The machinery bay on top of a refrigerator needs a removable lid that lets cooling air in and out. It drops between side walls 695.8 mm apart, from the back of their front flanges at y = 0.6 mm to the back panel at y = 793.8 mm; M4 screws come 12 mm below the top through the front flanges at x = ±328.5 and the back panel at x = 0 and ±336.5, and one from above enters an air partition at (0, 93.5). The partition's wall at y = 82.5 separates intake in front from warm air behind, moved by two fans with 116 mm rings and 42 mm hubs, and a front flap's friction hinges, 8 N m together, are screwed on top at x = ±267 and ±297, y = 13, into a separate tapped strip; yearly need 2,000.

Two fans pass air through 2 × π/4 × (116² − 42²) = 184 cm², so the intake should not be smaller. One row of 52 slots, each 50 × 8 mm, gives 201 cm². It runs from y = 30 to 80 and so stays in front of the partition. Two equal rows behind, at y = 260 and 325, let the warm air out through twice that area.

The lid is 1 mm steel DC01, punched, folded and powder coated. One slot tool makes all 156 slots, and 4 mm of metal stays between neighbours.

Flanges 20 mm deep turn down on all four sides. They stiffen a sheet almost 700 × 800 mm, and they give the front and back screws something to enter: five 5 mm holes there take M4 weld nuts. Four 5 mm holes on top pass the hinge screws to their tapped strip, which spreads the hinges' torque across the sheet. One more hole meets the partition.

The room between the side walls, front flanges and back panel is 695.8 × 793.2 mm. A lid of exactly that size would bind with powder coat and folding tolerance instead of dropping in, so each of its four sides stays 0.5 mm clear, and it measures 694.8 × 792.2 mm overall.

The model, in build123d:

```python
"""Top cover."""

from build123d import *

WIDTH, DEPTH, TOP = 697, 795, 2133
BASE, ROOF = 145, 1855
SHEET, BEND, LAP = 0.6, 1, 20  # skin gauge, inside radius and laps
OPEN_H = 1544
X = WIDTH / 2
MID = (BASE + ROOF) / 2
CEILING = MID + OPEN_H / 2
COVER_T = 1
FIT = 0.5  # gap on each side, for powder coat and folding tolerance
VENT_L, VENT_W, VENT_PITCH = 50, 8, 12
CLEAR = 5
BAFFLE_T = 0.8
FLAP_X = 282
KNUCKLE = (-4, TOP + 1.5)
LEAF_HOLE = (15, 17)
LEDGE_T = 2
DECK_H = 12
DECK_T = 1.5
DECK_Y = (100, 750)
DECK = ROOF + DECK_H
COIL_H = 150
TUBE_PITCH = 36
PLENUM = 66
MOUTH = 150
SOCKET = 8
CAPILLARY = 2
TUB_W = 460
PAN_Z = 1936
DISH_T = 0.8
CONDENSER, EVAPORATOR = Vector(0, 120, DECK + COIL_H / 2), Vector(0, 536, PAN_Z + DISH_T + COIL_H / 2)
TUBES = [(c * TUBE_PITCH, r * TUBE_PITCH) for c in (-0.5, 0.5) for r in (-1.5, -0.5, 0.5, 1.5)]
LIQUID, HOT, FEED, VAPOUR = [coil + (SOCKET - MOUTH, *TUBES[k]) for coil in (CONDENSER, EVAPORATOR) for k in (3, 7)]
COMPRESSOR = Vector(-250, 235, DECK + 12)
INTAKE = (-30, 120, 117)
BACK = COMPRESSOR + INTAKE
LAGGING_X = BACK.X - CAPILLARY / 2
STAY_T = 2
BOARD_AT = Vector(246, 170, DECK - DECK_T + 8)
BATTERY = (103, 46, 70)
BATTERY_AT = Vector(225, 32, ROOF)
BRIDGE, BRIDGE_H = (280, 72), 45
BRIDGE_AT = Vector(292, 400, DECK)
SUPPLY_AT, RELAY_AT, THERMOSTAT_AT, EARTH_AT = [BRIDGE_AT + (0, y, BRIDGE_H) for y in (-62, 35, 85, 124)]
SUPPLY, RELAY, THERMOSTAT = (110, 60, 32), (34, 30, 28), (34, 36, 36)
PARTITION_Y = 82.5
TO_FRONT = Rot(90, 0, 0)
TO_BACK = Rot(-90, 0, 0)
DOWN = Rot(180, 0, 0)
SIDES = (-1, 1)
FLAP_HINGES = [Pos(s * FLAP_X, *KNUCKLE) for s in SIDES]
STAYS = [Pos(-193, LIQUID.Y, DECK), Pos(LAGGING_X, 590, DECK) * Rot(0, 0, 90)]
MAINS = {SUPPLY: Pos(SUPPLY_AT) * Rot(0, 0, 90), RELAY: Pos(RELAY_AT), THERMOSTAT: Pos(THERMOSTAT_AT)}
STRAP_Y, STRAP_T, BOX_W, EARS = 640, 1, 132, 9
SCREWS = {
    "baffle": [Pos(x, 620, CEILING - BAFFLE_T) * DOWN for x in (-215, 0, 215)],
    "lock": [Pos(x, -20, ROOF) * DOWN for x in (-298, -255)],
    "ledge": [Pos(x, 10, ROOF + LEDGE_T) for x in (-290, -220, 0)],
    "fascia": [h * Pos(s * LEAF_HOLE[0], -LEAF_HOLE[1], 0.5) for h in FLAP_HINGES for s in SIDES],
    "hinges": [h * Pos(s * LEAF_HOLE[0], LEAF_HOLE[1], 0.5) for h in FLAP_HINGES for s in SIDES],
    "cover front": [Pos(s * (X - LAP), 0, TOP - 12) * TO_FRONT for s in SIDES],
    "cover back": [Pos(0, DEPTH - SHEET, TOP - 12) * TO_BACK],
    "corners": [Pos(s * (X - 12), DEPTH, TOP - 12) * TO_BACK for s in SIDES],
    "laps": [Pos(s * (X - 12), DEPTH, 1990) * TO_BACK for s in SIDES],
    "cover top": [Pos(0, PARTITION_Y + 11, TOP)],
    "partition": [Pos(s * 200, PARTITION_Y - 11, ROOF + SHEET) for s in SIDES],
    "deck": [Pos(s * 270, y, ROOF + DECK_T) for s in SIDES for y in (DECK_Y[0] - EARS, DECK_Y[1] + EARS)],
    "shroud": [Pos(s * 60, CONDENSER.Y + PLENUM + 11, DECK - DECK_T) * DOWN for s in SIDES],
    "stays": [at * Pos(0, 25, STAY_T) for at in STAYS],
    "strap": [Pos(s * (TUB_W / 2 + STRAP_T + EARS), STRAP_Y, DECK + STRAP_T) for s in SIDES],
    "box": [Pos(BOARD_AT.X + s * (BOX_W / 2 + STRAP_T + EARS), BOARD_AT.Y, DECK + STRAP_T) for s in SIDES],
    "battery": [Pos(BATTERY_AT + (s * (BATTERY[0] / 2 + 0.5 + STRAP_T + EARS), 0, STRAP_T)) for s in SIDES],
    "bridge": [Pos(BRIDGE_AT + (0, s * (BRIDGE[0] / 2 + STRAP_T + EARS), STRAP_T)) for s in SIDES],
    "mains": [at * Pos(s * (size[0] / 2 + 7), 0, 2) for size, at in MAINS.items() for s in SIDES],
}
NUTS = {sheet: [at * Pos(0, 0, -t - clamped) * DOWN for name, clamped in held.items() for at in SCREWS[name]] for sheet, t, held in (
    ("Roof", SHEET, {"ledge": LEDGE_T, "partition": SHEET, "deck": DECK_T, "battery": STRAP_T}),
    ("Back", SHEET, {"laps": SHEET}),
    ("Top cover", COVER_T, {"cover front": SHEET, "cover back": SHEET, "corners": 2 * SHEET}),
    ("Air partition", SHEET, {"cover top": COVER_T}),
    ("Mains bridge", STRAP_T, {"mains": 2}),
    ("Deck", DECK_T, {"stays": STAY_T, "box": STRAP_T, "strap": STRAP_T, "bridge": STRAP_T}))}
CUT = Mode.SUBTRACT

class Flange:
    def __init__(self, height, foot=0, span=None, radius=None):
        self.height, self.foot, self.span, self.radius = height, foot, span, radius


def block(x0, x1, y0, y1, z0, z1, mode=Mode.ADD):
    with Locations((x0, y0, z0)):
        Box(x1 - x0, y1 - y0, z1 - z0, align=Align.MIN, mode=mode)


def holes(places, d, reach=12):
    with Locations(*places):
        Cylinder(d / 2, 2 * reach, mode=CUT)


def vents(plane, rows, count):
    with BuildSketch(plane) as slots:
        with Locations(*[(0, y) for y in rows]), GridLocations(VENT_PITCH, 0, count, 1):
            SlotOverall(VENT_L, VENT_W, rotation=90)
    extrude(slots.sketch, 2, both=True, mode=CUT)


def section(middle, t, r):
    """Cross-section of a folded sheet along its middle line."""
    with BuildSketch() as s:
        with BuildLine():
            FilletPolyline(*middle, radius=r + t / 2)
        trace(line_width=t)
    return s.sketch


def folded(plane, size, t, r=BEND, **flanges):
    """A sheet on a plane, within its outside size (x0, x1, y0, y1), with flanges to the west, east, south or north."""
    ways = {"west": (-1, 0), "east": (1, 0), "south": (0, -1), "north": (0, 1)}
    back = {side: (f.radius or r) + t for side, f in flanges.items()}
    flat = [edge - sum(ways[side]) * back.get(side, 0) for edge, side in zip(size, ways)]
    with BuildPart() as p:
        block(*flat, 0, t)
        for edge, (side, (i, j)) in zip(size, ways.items()):
            if f := flanges.get(side):
                a, b = f.span or (flat[2:] if i else flat[:2])
                tip = f.height if f.height > 0 else f.height + t
                knee = tip - t / 2 if f.height > 0 else tip + t / 2
                leg = [(-t / 2, knee), (f.foot, knee)] if f.foot else [(-t / 2, tip)]
                with BuildSketch(Plane((edge, (a + b) / 2) if i else ((a + b) / 2, edge), (i, j, 0), (j, -i, 0))):
                    add(section([(-back[side] - 1, t / 2), (-t / 2, t / 2), *leg], t, f.radius or r))
                extrude(amount=(b - a) / 2, both=True)
    return plane.location * p.part


lap = Flange(-LAP)
with BuildPart() as p:
    add(folded(Plane.XY.offset(TOP - COVER_T), (SHEET + FIT - X, X - SHEET - FIT, SHEET + FIT, DEPTH - 2 * SHEET - FIT), COVER_T,
               west=lap, east=lap, south=lap, north=lap))
    vents(Plane.XY.offset(TOP), [55, 260, 325], 52)
    holes(NUTS["Top cover"] + SCREWS["hinges"] + SCREWS["cover top"], CLEAR)

result = p.part
```
